Design the sliding and swivelling stem between a drone's sprung leg and its pair of wheels. All heights in mm from the leg tube's foot, with the foot hanging free.
- A plastic guide has a 10 mm bore from -2 to 30 and a 7 mm bore from 30 to 48.
- The stem slides up by 18, then stops in the guide.
- On top, at 48, a spring seat is held by an M3 screw that enters by 7.
- Below, an axle block has its top at -32.5 and an 8 mm hole, at least 11 deep. An M3 screw crosses it at -38.
- The wheels trail by 8 and touch the ground at -76.
- Landing load 380 N upward. The leg tube bends at up to 146 N sideways at the ground; the stem must outlast it.
- Outdoors, 480 a year.

The leg tube is meant to give way before the stem, and that settles the material. The weakest section is the lower spigot at its cross hole, with a modulus of about 21 mm³. At 146 N sideways it could see 146 x 38 / 21 = 264 MPa. 6061-T6 yields at about 240 MPa, while 7075-T6 holds some 500 MPa. A landing, 380 N on 8 mm of trail, brings about 160 MPa.

The stem is turned from bar, 91.5 mm long. Its running faces are 9.85 and 6.85 mm, which gives 0.15 mm of play in each bore, and both are turned in one set-up so that they stay in line. The shoulder between them stands at 12, 18 below the guide's step, and so ends the stroke.

The spigot is 7.94 mm across and 11 mm long, with an M3 thread right through it. The top is tapped M3, 9 mm deep.

The part in CadQuery (millimetres):

```python
"""Wheel stem."""

import cadquery as cq

ARM_Z, POD_RISE = 419, 4  # arms above the floor; the pods' datum above the arms
LEG_FOOT_Z = -347
GUIDE_L = 48
STEM_D = 10
STEM_TAIL_D = 7
STEM_PLAY = 0.15
STEM_SHOULDER = 12
STEM_TAP = 9
STEM_PILOT = 11
STEM_SPIGOT_D = 8
STEM_SPIGOT_L = 11
STEM_SPIGOT_PLAY = 0.06
WHEEL_D = 55
AXLE_Z = WHEEL_D / 2 - ARM_Z - POD_RISE - LEG_FOOT_Z
AXLE_BLOCK_TOP = AXLE_Z + 16
STEM_SCREW_Z, STEM_TIP_Z = AXLE_BLOCK_TOP - STEM_SPIGOT_L / 2, AXLE_BLOCK_TOP - STEM_SPIGOT_L

stem = (
    cq.Workplane("XY", origin=(0, 0, STEM_TIP_Z))
    .circle((STEM_SPIGOT_D - STEM_SPIGOT_PLAY) / 2)
    .extrude(STEM_SPIGOT_L)
    .faces("<Z").edges().chamfer(0.5)
    .faces(">Z").workplane()
    .circle((STEM_D - STEM_PLAY) / 2)
    .extrude(STEM_SHOULDER - AXLE_BLOCK_TOP)
    .faces(">Z").edges().chamfer(0.3)
    .faces(">Z").workplane()
    .circle((STEM_TAIL_D - STEM_PLAY) / 2)
    .extrude(GUIDE_L - STEM_SHOULDER)
    .faces(">Z").edges().chamfer(0.4)
    .faces(">Z").workplane()
    .cboreHole(2.5, 3, STEM_TAP, STEM_PILOT)
)

screw_hole = (
    cq.Workplane("YZ", origin=(0, 0, STEM_SCREW_Z))
    .circle(1.5)
    .extrude(STEM_D, both=True)
)

result = stem.cut(screw_hole)
```
